At each foot of a drone, a leg of 20 x 1.5 mm tube has to be joined to a level skid of 20 mm tube; the leg stands at right angles to the skid, their axes meet, and the ground lies 19 mm below the skid's axis. The joint takes up to 440 N of landing load, with the leg leaning 19.3° sideways from upright, and either tube must come out with a hex key when it is bent. It works in mud and stubble, and 160 are needed a year.

Both tubes must be held and both must come out, so the joint is a clamp. One 1.6 mm slit runs from the skid's bore up through the leg's, and two M3 screws, one each side of the leg, close both bores at once. Two separate clamps would need more screws and more room.

The skid passes through a barrel 27 mm across and 36 mm long. The leg enters 24 mm deep and stops 12 mm above the skid's axis. At the thinnest place 2 mm of nylon then lies between leg and skid, and the landing load goes through it in compression: 415 N along the leg on 82 mm² of tube end, which is what the slit leaves of its 87 mm², is 5.0 MPa.

The barrel reaches 13.5 mm below the skid's axis, 5.5 mm clear of the ground. A 4 mm blend eases the corner between the barrels. PA12 springs enough to clamp, and sintering makes crossed bores, slit and nut pockets without tooling.

The model, in build123d:

```python
"""Tee. One slit and two screws grip both the leg and the skid."""

from build123d import *

BASE = (Align.CENTER, Align.CENTER, Align.MIN)
TOP = (Align.CENTER, Align.CENTER, Align.MAX)
CUT = Mode.SUBTRACT
UP = Vector(0, 0, 1)
OUT, SIDE = Vector(1, 0, 0), Vector(0, 1, 0)
CLAMP_PLAY = 0.1
LEAD_IN = 0.6
CLEAR = {2: 2.4, 3: 3.4, 4: 4.5, 5: 5.5}
NUT = {3: (5.5, 2.4), 4: (7, 3.2), 5: (8, 4.7)}
LEG_D = 20
GRIP_D = 27
SLIT = 1.6
EAR_R = 4.6
EAR_HALF = 6
PINCH_GRIP = 11
TEE_W, TEE_H, TEE_FLOOR, TEE_EAR, TEE_BLEND = 36, 36, 12, (15, 26), 4


def seat(at, way=UP, x=None):
    """A place whose z axis points along way: a screw's head, a nut or an insert's mouth lies on that side."""
    return Location(Plane(origin=at, z_dir=way, x_dir=x))


TEE_SCREWS = [seat((EAR_HALF, y, TEE_EAR[1]), OUT, UP) for y in (-TEE_EAR[0], TEE_EAR[0])]
ACROSS_EAR = Pos(0, 0, -PINCH_GRIP) * Rot(180, 0, 0)  # from a pinch screw to its nut


def holes(places, d, depth, above=0):
    """Round holes from each place down along its -z, begun that far above it."""
    with Locations(*[p * Pos(0, 0, above) for p in places]):
        Cylinder(d / 2, depth + above, align=TOP, mode=CUT)


def bosses(places, d, depth):
    with Locations(*places):
        Cylinder(d / 2, depth, align=TOP)


def nut_pockets(places, size, depth):
    """Hexagon pockets that keep a nut from turning."""
    for place in places:
        extrude(place * hexagon(NUT[size][0] + 0.2), depth, mode=CUT)


def lead_ins(places, d, size=LEAD_IN):
    """A chamfer on the mouth of each bore."""
    with Locations(*places):
        Cone(d / 2 - 0.1, d / 2 + size, size + 0.1, align=TOP, mode=CUT)


def hexagon(flats):
    with BuildSketch() as outline:
        RegularPolygon(flats / 2, 6, major_radius=False)
    return outline.sketch


def pinch_ears(screws):
    """Ears across a slit, each with its screw hole and nut pocket."""
    bosses(screws, 2 * EAR_R, 2 * EAR_HALF + 2.5)
    holes(screws, 6, 0, above=10)
    holes(screws, CLEAR[3], 2 * EAR_HALF)
    nut_pockets([p * ACROSS_EAR for p in screws], 3, 10)


ends = [seat((0, y * TEE_W / 2, 0), SIDE * y) for y in (-1, 1)]
with BuildPart() as tee:
    bosses(ends[:1], GRIP_D, TEE_W)
    Cylinder(GRIP_D / 2 - 0.3, TEE_H, align=BASE)
    fillet([edge for edge in tee.edges(Select.NEW) if edge.center().Z > 1], TEE_BLEND)
    pinch_ears(TEE_SCREWS)
    holes(ends[:1], LEG_D + CLAMP_PLAY, TEE_W)
    holes([Pos(0, 0, TEE_H)], LEG_D + CLAMP_PLAY, TEE_H - TEE_FLOOR)
    lead_ins([*ends, Pos(0, 0, TEE_H)], LEG_D + CLAMP_PLAY)
    Box(SLIT, 2 * TEE_W, TEE_H, align=BASE, mode=CUT)

result = tee.part
```
